- Keeps a row of 4 mm balls on the slider of a linear guide when the slider is off its rail, and leads them into the turns at both ends.
- Datum: the line through the balls' centres, beside a slider 78 mm long.
- Turns: at each end face the balls leave the line on a 4.1 mm radius, away from the rail. The turn's centre lies in the end face's plane.
- Rail: its groove has a slot in the root, 1.5 mm wide, whose floor is 3.5 mm from the ball line. The part travels along it and must not rub.
- End caps: moulded, 9.2 mm long; they can be slotted to hold the part.
- Load: the weight of the balls, and their push in the turns.
- Grease, some dust. 2,000 a year, two per slider.

The only free space beside the balls is the slot in the rail's root, and a round wire fits it. One millimetre of stainless spring wire leaves 0.25 mm on each side.

The wire's centre lies 2.65 mm from the ball line. That puts it 0.15 mm off the balls and 0.35 mm off the slot's floor, so it touches neither while the slider is on the rail. Off the rail, the balls can move out only by that 0.15 mm and the wire's own play in the caps, under 0.4 mm in all.

At each end the wire bends through 90° on a 6.75 mm radius about the turn's own centre. The gap to the balls therefore stays the same, and they are led round without meeting an edge. Straight tails of 2 mm run on into the caps, which shut the wire in without a fastener.

Two equal bends in one plane suit a wire former, with no tool for this part alone.

The model, in build123d:

```python
"""Ball retainer. It runs in the relief of the rail and keeps the row on the slider; its bends lift the balls into the turns, so that they meet no edge.

The origin is midway along the slider, on the line through the turns' centres; the ball line is at y = 4.1, and the rail lies beyond it.
"""

from build123d import *

BALL_D = 4
TURN_R = 4.1
WIRE_D = 1
WIRE_GAP = 0.15
WIRE_TAIL = 2
WIRE_R = TURN_R + BALL_D / 2 + WIRE_GAP + WIRE_D / 2
SLIDER_L = 78

end = SLIDER_L / 2 + WIRE_R
with BuildPart() as wire:
    with BuildLine():
        FilletPolyline((-end, -WIRE_TAIL), (-end, WIRE_R), (end, WIRE_R), (end, -WIRE_TAIL), radius=WIRE_R)
    with BuildSketch(Plane.XZ.offset(WIRE_TAIL)), Locations((-end, 0)):
        Circle(WIRE_D / 2)
    sweep()

result = wire.part
```
